This upright stands on a dolly's base plate and guides one end of a tilting camera platform that carries 10 kg. Taking the middle of its foot as datum, the platform swings 20 degrees either way about an axis 82 mm up, on a curved tongue 9 mm wide and 5 mm long at a mean radius of 67.5 mm; an M5 lever with a 16 mm stud and a 1 mm washer enters the tongue's middle from outside and must clamp it against 5 N m. The base plate offers M4 screws from below 35 mm either side of the datum and, at 20 mm, 4.03 mm slip holes for 4 mm dowels pressed into the upright, and we need 1,000 a year for indoor use.

The tilt axis lies in the air, so the upright guides the tongue in a curved groove about that axis. Milled from 6061, it gets outline, groove and slot from one side, which keeps the two arcs concentric.

The groove is 9.1 mm wide for a sliding fit. It is only 4.5 mm deep for the 5 mm tongue: the tongue's end meets the floor while the platform's face stays 0.5 mm clear, so the lever clamps where it should. At 67.5 mm radius, 5 N m is a 74 N drag.

In a 10 mm thickness the floor keeps 5.5 mm, and the stud still reaches 9.5 mm beyond it, through the tongue and into the platform. A 5.5 mm slot lets the stud through, and its ends stop the tilt at 20 degrees.

A height of 25 mm leaves 6 mm of metal over the groove's middle, so the platform can't lift out. The M4 and dowel holes are blind and end below the groove.

The part in CadQuery (millimetres):

```python
"""Support."""

from math import cos, degrees, radians, sin
import cadquery as cq

QUARTER, THREE_EIGHTHS = 6.35, 9.525  # 1/4-20 and 3/8-16 UNC, the tripod threads of ISO 1222
PITCH = {3: 0.5, 4: 0.7, 5: 0.8, 6: 1, QUARTER: 1.27, THREE_EIGHTHS: 1.5875}
TAP_DRILL = {3: 2.5, 4: 3.3, 5: 4.2, 6: 5, QUARTER: 5.1, THREE_EIGHTHS: 8}
CLEAR = {3: 3.4, 4: 4.5, 5: 5.5, QUARTER: 7, THREE_EIGHTHS: 10.5}
PIN_GRIP = 0.02
PLATE_Z = 14
PLATE_T = 10
PLATE_TOP = PLATE_Z + PLATE_T
TILT_Z, TILT_RANGE = 106, 20
ROCKER_R = 72
TONGUE_W = 9
TONGUE_R = ROCKER_R - TONGUE_W / 2
SUPPORT_T, SUPPORT_W, SUPPORT_H, SUPPORT_CORNER, SUPPORT_SCREW_Y, SUPPORT_THREAD_L = 10, 86, 25, 20, 35, 8
GROOVE_DEPTH = 4.5
GROOVE_PLAY = 0.05
LEVER_THREAD = 5
DOWEL = 4
DOWEL_HOLE_L = 5.5
SUPPORT_DOWEL_Y = 20


def stop_slot(plane, radius, width, pin, start, travel):
    """A curved slot whose ends stop a pin after its travel, in degrees."""
    play = degrees((width - pin) / 2 / radius)
    first, last = radians(start + play), radians(start + travel - play)
    middle = (first + last) / 2
    inner, outer = radius - width / 2, radius + width / 2

    def at(r, angle, beyond=0):
        return (r * cos(angle) - beyond * sin(angle), r * sin(angle) + beyond * cos(angle))

    return (
        cq.Workplane(plane)
        .moveTo(*at(outer, first))
        .threePointArc(at(outer, middle), at(outer, last))
        .threePointArc(at(radius, last, width / 2), at(inner, last))
        .threePointArc(at(inner, middle), at(inner, first))
        .threePointArc(at(radius, first, -width / 2), at(outer, first))
        .close()
    )


# The tilt axis, on the support's front face
axis = cq.Plane(origin=(SUPPORT_T / 2, 0, TILT_Z - PLATE_TOP), xDir=(0, 1, 0), normal=(1, 0, 0))

groove = (
    cq.Workplane(axis)
    .circle(TONGUE_R + TONGUE_W / 2 + GROOVE_PLAY)
    .circle(TONGUE_R - TONGUE_W / 2 - GROOVE_PLAY)
    .extrude(-GROOVE_DEPTH)
)
tilt_slot = stop_slot(
    axis, TONGUE_R, CLEAR[LEVER_THREAD], LEVER_THREAD, -90 - TILT_RANGE, 2 * TILT_RANGE
).extrude(-SUPPORT_T)

result = (
    cq.Workplane("XY")
    .box(SUPPORT_T, SUPPORT_W, SUPPORT_H, centered=(True, True, False))
    .edges("|X and >Z")
    .fillet(SUPPORT_CORNER)
    .cut(groove)
    .cut(tilt_slot)
    .faces("<Z")
    .workplane(origin=(0, 0, 0))
    .pushPoints([(0, -SUPPORT_SCREW_Y), (0, SUPPORT_SCREW_Y)])
    .cboreHole(TAP_DRILL[4], 4, SUPPORT_THREAD_L, depth=SUPPORT_THREAD_L + 3 * PITCH[4])
    .faces("<Z")
    .workplane(origin=(0, 0, 0))
    .pushPoints([(0, -SUPPORT_DOWEL_Y), (0, SUPPORT_DOWEL_Y)])
    .hole(DOWEL - PIN_GRIP, DOWEL_HOLE_L)
)
```
